Fitters reach a truck's junction box through an opening in its plastic top cover. Design the lid for it.
- x from the truck's centre line, y from its steering axis, in mm
- Opening: x from -282 to 82, y from 237 to 393, corners 15, in a flat surface
- Four M6 posts stand under the cover at x = -300 and 100, y = 250 and 380; their screws, with 12 mm washers, also hold the cover down
- Stop buttons with 40 mm heads at (150, 210) and (-350, 388) must stay free to grip
- Indoors; people lay tools on it
- 150 a year

The surface is flat and the screws are given, so a flat sheet is enough. I laser-cut it from 2 mm DC01 and paint it. At this volume that needs no tool, and steel spreads the screws' force over the plastic cover better than a plastic lid would.

It measures 430 × 180 mm. The overlap is 33 mm at the ends, where the screws are, and 12 mm along the sides. Each screw then sits 15 mm from the end, which carries its whole washer. Longer ends would crowd the stop buttons; as it is, at least 15 mm stays free beside each head.

The holes are 7 mm for M6, which forgives the spread of a formed cover. Corners of 15 mm follow the opening's, and the edges are broken by 0.3 mm for the hands that lift it.

The model, in CadQuery:

```python
"""Hatch."""

import cadquery as cq

EDGE_BREAK = 0.3  # cut edges that a hand meets are dressed with a flap disc before painting
HOOD_SCREWS = [(x, y) for x in (-300, 100, 300) for y in (250, 380)]
HATCH = (-315, 115, 225, 405)
HATCH_T = 2

x0, x1, y0, y1 = HATCH

hatch = (
    cq.Workplane("XY")
    .center((x0 + x1) / 2, (y0 + y1) / 2)
    .rect(x1 - x0, y1 - y0)
    .extrude(HATCH_T)
    .edges("|Z")
    .fillet(15)
    .faces("|Z")
    .edges()
    .chamfer(EDGE_BREAK)
    .faces(">Z")
    .workplane(origin=(0, 0, 0))
    .pushPoints(HOOD_SCREWS[:4])
    .hole(7)
)

result = hatch
```
